The backrest of a robot's seat is held by an upright steel plate, 5 mm thick and 170 mm wide, which bends when a rider leans with 300 N on the top edge of the pad in front of it. Two of these pieces stiffen it from behind. Heights are from the plate's lower edge: its guide blocks end at 243 mm, a window 110 mm wide runs from 388 to 506 mm, the plate's top is at 542 mm, and the pad's at 556 mm. Behind the plate, the blocks reach 62 mm from the centre line, and a fixed post 140 mm wide begins 26 mm back. The seat slides up and down along that post. 80 pieces a year.

Beside its window the plate alone would see 300 × 168 / 250 = 202 MPa, and it would feel springy. Two ribs on edge carry the load instead.

- Each is laser-cut from 5 mm S235 and welded to the plate's back, 79 mm from the centre line. There it passes the post's side by 6.5 mm and the blocks by 14.5 mm, and still lies outside the window.
- It is 25 mm deep from 183 to 293 mm, across the end of the upper blocks, where the plate's support stops. The load bends each rib there by 150 × 313 / 521 = 90 MPa.
- Above, it tapers to 6 mm at 526 mm. The stress stays under 160 MPa up to its rounded end, without counting the plate.
- Below, it thins to 8 mm at 58 mm, beside the lower blocks, where the plate is held anyway.

CAD program (FreeCAD, mm):

```python
"""Back rib."""

import math
import FreeCAD as App
import Part
from FreeCAD import Vector

BOX_D = 40
POST_Y = -21
SKIM = 1
SEAT_BLOCKS = (345, 475)
BACK_Z = (600, 818)
RIB_DEEP = 25
LUG_T = 5

SEAT_RAIL_TOTAL = 28
POST_FACE = POST_Y + BOX_D / 2
SEAT_WEB_Y = POST_FACE + SEAT_RAIL_TOTAL - 2 * SKIM


def outline(points, x):
    """A face at x through (y, z) corners; a third number rounds that corner."""
    corners = [Vector(x, p[0], p[1]) for p in points]
    bends = []
    for i, p in enumerate(points):
        corner = corners[i]
        if len(p) == 2:
            bends.append([corner])
            continue
        r = p[2]
        back = (corners[i - 1] - corner).normalize()
        ahead = (corners[(i + 1) % len(corners)] - corner).normalize()
        half = back.getAngle(ahead) / 2
        start = corner + back * (r / math.tan(half))
        middle = corner + (back + ahead).normalize() * (r / math.sin(half) - r)
        end = corner + ahead * (r / math.tan(half))
        bends.append([start, middle, end])
    edges = []
    for i, bend in enumerate(bends):
        edges.append(Part.makeLine(bends[i - 1][-1], bend[0]))
        if len(bend) == 3:
            edges.append(Part.Arc(*bend).toShape())
    return Part.Face(Part.Wire(edges))


def make_back_rib():
    """Behind the plate, from the lower blocks to 16 below the plate's top. z is the height over the floor with the seat down, where the plate's lower edge is at 262; the plate's back is at y = 25, and x = 0 is the rib's own middle."""
    y, (low, high), top = SEAT_WEB_Y, SEAT_BLOCKS, BACK_Z[1] - 30
    rib = outline([(y, low - 25), (y - 8, low - 25, 4), (y - RIB_DEEP, high - 30, 20), (y - RIB_DEEP, high + 80, 20), (y - 6, top, 4), (y, top)], -LUG_T / 2)
    return rib.extrude(Vector(LUG_T, 0, 0))


result = make_back_rib()
Part.show(result)
```
